Behind each door hinge, the cabinet's thin jamb needs backing. Take x inward from the cabinet's outer side, y from the hinge's mid-height and z backward from the frame's front.

The jamb is a channel of 1.2 mm sheet, 50 mm wide: side wall at x = 0 to 1.2, return at x = 48.8 to 50, 20 mm deep, with inside bend radii of 2.4 mm. The door seal presses on its front at x = 26 to 41, and that face must stay flat. The hinge bracket is 125 mm high and centred at x = 9, with M5 screws from inside at y = ±25. A packer fills z = 1.2 to 4.2 around the screws, and this part lies behind it.

Someone may press an open door against its stop with 100 N at the handle, 534.5 mm from the pins. Two hinges share that: 100 x 0.5345 / 2 = 27 N·m each, about the vertical. Yearly quantity: 4,800.

Bare jamb sheet would not survive the 27 N·m. Over the bracket's 125 mm height, 1.2 mm gives 27,000 x 6 / (125 x 1.2²) = 900 MPa. A 3 mm plate of stainless 304, taking the whole moment alone at its weakest section, through the two holes, sees 27,000 x 6 / (114 x 3²) = 158 MPa, below the 205 MPa yield.

The plate is 47 mm wide, so it touches the side wall and ends 0.6 mm short of the return, which lets it slip in. It can then be welded to both of these, and no weld touches the sealing face. At z = 4.2 it is already past the bend radii, so square edges fit.

It is 125 mm high, as long as the bracket. Two 5.5 mm holes take the M5 screws, 7.8 mm from the outer edge. The plate is flat, and a laser cuts outline and holes in one go.

CAD program (OpenSCAD, mm):

```openscad
// Hinge doubler. The origin is on the bracket's centre line, at the plate's front face: x = 9, y = 0, z = 4.2 in the brief.

$fn = 96;

WALL = 1.2;
DOUBLER = 3;
WELD_GAP = 0.6;  // room for a plate that is welded between two bends
WIDTH = 1200;
JAMB = 50;
DOOR_X = 575.5;
HINGE_X = -15.5;
BRACKET_L = 125;
BRACKET_SCREW = 25;

module holes(d, places, depth = 12) {
    for (p = places)
        translate(p)
            cylinder(d = d, h = depth, center = true);
}

width = JAMB - 2 * WALL - WELD_GAP;
x = DOOR_X - HINGE_X - (WIDTH - JAMB + WELD_GAP) / 2;

difference() {
    translate([x - width / 2, -BRACKET_L / 2, 0])
        cube([width, BRACKET_L, DOUBLER]);
    holes(5.5, [[0, -BRACKET_SCREW, 0], [0, BRACKET_SCREW, 0]]);
}
```
